- Closes a roller slot from below, so that a crank can pull a lifting beam down as well as push it up.
- Datum: middle of the slot, level with the feet of the track above.
- The feet are 20 wide and reach from ±45 to ±62 along the slot, with 9 mm holes at ±53.5 for long M8 screws into the beam.
- The roller, 47 across, moves ±20 along the slot and clears the feet's level by 0.3.
- Load: 1 kN down at mid slot, to free a sticking beam. A hard jam can exceed 14 kN; the part may then bend, but must be changeable from below.
- A cover lies 25.5 below the feet.
- 800 a year.

A straight bar across the feet is all that this needs: bright S235 flat, 20 × 10 mm, sawn to 124 mm so that it ends flush with them. Two 9 mm holes at ±53.5 take the screws, which come from below, so the bar can be changed without lifting the beam off.

Taken as freely supported at the screws, the bar sees 1 kN × 107 mm / 4 = 27 N m. Its section modulus is 20 × 10² / 6 = 333 mm³, so the stress is 80 MPa, a third of the yield strength.

A jam at 14 kN would give a nominal 1,120 MPa, far past yield, and bend it, which the brief allows. With M8 cap heads, 8 mm high, 7.5 mm is left above the cover. Zinc plating protects the bar.

The part in FreeCAD (millimetres):

```python
"""Keeper."""

import FreeCAD as App
import Part
from FreeCAD import Vector

CLEARANCE_HOLE = {3: 3.4, 4: 4.5, 5: 5.5, 6: 6.6, 8: 9, 10: 11, 12: 12.5, 14: 15}
TRACK_L = 124
TRACK_T = 20
TRACK_SCREW_Y = (-53.5, 53.5)
KEEPER_H = 10

keeper = Part.makeBox(TRACK_T, TRACK_L, KEEPER_H, Vector(-TRACK_T / 2, -TRACK_L / 2, -KEEPER_H))
for y in TRACK_SCREW_Y:
    hole = Part.makeCylinder(CLEARANCE_HOLE[8] / 2, KEEPER_H + 2, Vector(0, y, -KEEPER_H - 1))
    keeper = keeper.cut(hole)

result = keeper
Part.show(result)
```
